Closes the gap between a chainsaw's fan and its starter cover, so that air drawn in goes through the fan.

Datum: crankshaft axis and crankcase face; x rearward, y up, z outward, mm.
- Fan: 115 across.
- Cover's outline at z 0: corners (-21.5, -80.8), (112, -71.7), (116.5, 56), (-50, 63), radii 14, 36, 16, 22; ends bowed to x = -76 and 120. Wall 2.2 thick, leaning inward 2°.
- Stops at z 2.8, near (-68, -35), (15, -78), (86, -72), (119, -20), (98, 56).
- Wall windows, 13.5 wide, z 13 to 17.2, at (50, -76), (76, 57.7), (-75.8, -3).
- Screw bosses, radius 6, at (-30.5, -77), (-41, 68.5), (80, 64).
- Keep clear: the rope's outlet, between 40° and 168° from x.
- Pushed in by hand, without tools. Air pressure only; vibration, oil, -30 to 70 °C.
- 50,000 a year.

Only air loads it, so a thin moulding will do: PA6-GF30, 1.8 mm thick, which stays stiff near a warm engine. The plate follows the cover's wall with a 0.6 mm gap and lies just off the crankcase, from z = 1 to 2.8 mm, against the stops. Its upper edge is chamfered to lead it in.

Round the fan a throat rises 7 mm and narrows to a radius of 59 mm, 1.5 mm outside the wheel. Plate and throat leave out the sector of the rope's outlet.

Three latches hold it without screws. Each is 12.8 mm wide, 1.2 mm thick at the root and 0.95 mm at the barb, and hooks 0.7 mm over a window's sill. Over the free length of 10.2 mm the strain is about 1.5 × 1.2 × 0.7 / 10.2² = 1.2 %, to be tested on dry parts. The plate is open under each barb, so the mould needs no slides.

With a plain rear edge the plate could slide 0.5 mm rearward in its gap, which would leave the front latch a hook of only about 0.2 mm, and vibration could shake it off. So the rear edge has a pip at (117, 5), 0.4 mm high and 6 mm wide, chamfered like the plate. The leaning wall is 0.54 mm from the edge there, so the plate can slide only 0.54 - 0.4 = 0.14 mm, and the front latch keeps a hook of about 0.7 - 0.14 = 0.56 mm.

The part in CadQuery (millimetres):

```python
"""Air guide. A plate round the fan's intake, with a raised throat and three latches."""

from math import cos, radians, sin, tan
import cadquery as cq

wall, wall_draft, core_draft = 2.2, 2, 3
rim_corners = [((-21.5, -80.8), 14), ((112, -71.7), 36), ((116.5, 56), 16), ((-50, 63), 22)]  # place, radius
rim_front, rim_rear = (-76, -3), (120, 5)  # the two ends are arcs through these
screw_hole = 6.6
lugs = [  # hole
    (-30.5, -77),
    (-41, 68.5),
    (80, 64)]  # third lug
latches = [((50, -76), 4), ((76, 57.7), 178), ((-75.8, -3), -88)]  # place on the rim, angle
window_h = 4.2
sill = 13
throat_r, throat_h, throat_flare, guide_from, guide_to = 59, 7, 3, 168, 40
guide_z, guide_t, guide_gap, guide_lead, latch_play, tab_w, tab_root, tab_t, barb = 1, 1.8, 0.6, 1, 0.3, 12.8, 1.2, 0.95, 0.7
pip_h, pip_w = 0.4, 6  # on the plate's rear edge
latch_face = wall + latch_play + sill * tan(radians(wall_draft))  # so far inside the rim


def slope(angle):
    return tan(radians(angle))


def rim_plate(inset):
    (a, _), (b, _), (c, _), (d, _) = rim_corners
    plan = (
        cq.Workplane("XY", origin=(0, 0, guide_z))
        .moveTo(*a)
        .lineTo(*b)
        .threePointArc(rim_rear, c)
        .lineTo(*d)
        .threePointArc(rim_front, a)
        .close()
        .offset2D(-inset)
        .extrude(guide_t)
    )
    for corner, radius in rim_corners:
        nearest = cq.selectors.NearestToPointSelector((*corner, guide_z + guide_t / 2))
        plan = plan.edges("|Z").edges(nearest).fillet(radius - inset)
    return plan


def latch_gap():
    """The room under a latch's barb, open downward."""
    depth = sill - (guide_z - 1)
    spread = 2 * depth * slope(core_draft)
    return (
        cq.Workplane("XY", origin=(0, latch_face - 4, guide_z - 1))
        .rect(tab_w + spread, 8 + spread)
        .extrude(depth, taper=core_draft)
    )


def latch():
    """A tab that is thickest at its root, with a barb and a lead-in; the rim is at y = 0."""
    plate_z, tip, top = guide_z + guide_t, latch_face - latch_play - barb, sill + window_h - 0.6
    back = latch_face + (sill - plate_z) * slope(core_draft) + tab_root
    return (
        cq.Workplane("YZ")
        .polyline([(latch_face, guide_z), (back + 1.5, guide_z), (back, plate_z + 0.5), (latch_face + tab_t, sill), (latch_face + tab_t - 0.1, top),
                   (latch_face + 0.2, top), (tip, sill + 0.6), (tip, sill), (latch_face, sill)])
        .close()
        .extrude(tab_w / 2, both=True)
    )


foot = throat_r + throat_flare
opening = cq.Workplane("XY").circle(foot).extrude(10)
sector = (
    cq.Workplane("XY")
    .polyline([(0, 0)] + [(200 * cos(radians(a)), 200 * sin(radians(a))) for a in (guide_to, 90, guide_from)])
    .close()
    .extrude(10)
)
screw_room = cq.Workplane("XY").pushPoints(lugs).circle(screw_hole / 2 + 3.6).extrude(10)

guide = (
    rim_plate(wall + guide_gap)
    .cut(opening)
    .cut(sector)
    .cut(screw_room)
    .faces(">Z")
    .edges()
    .chamfer(guide_lead)
)

throat = (
    cq.Workplane("XZ")
    .polyline([(foot, guide_z), (foot + guide_t, guide_z), (foot + guide_t, guide_z + guide_t - 0.2), (throat_r + guide_t, guide_z + throat_h), (throat_r, guide_z + throat_h)])
    .close()
    .revolve(360 - guide_from + guide_to, (0, 0), (0, 1))
    .rotate((0, 0, 0), (0, 0, 1), guide_from)
)
# The pip takes up the gap at the rear, so that the front latch stays hooked
rear_edge, plate_top = rim_rear[0] - wall - guide_gap, guide_z + guide_t
pip = (
    cq.Workplane("XZ", origin=(0, rim_rear[1], 0))
    .polyline([(rear_edge - 2, guide_z), (rear_edge + pip_h, guide_z), (rear_edge + pip_h, plate_top - guide_lead),
               (rear_edge + pip_h - guide_lead, plate_top), (rear_edge - 2, plate_top)])
    .close()
    .extrude(pip_w / 2, both=True)
)
guide = guide.union(throat).union(pip)

for place, angle in latches:
    guide = guide.union(latch().rotate((0, 0, 0), (0, 0, 1), angle).translate((*place, 0)))
    guide = guide.cut(latch_gap().rotate((0, 0, 0), (0, 0, 1), angle).translate((*place, 0)))

result = guide
```
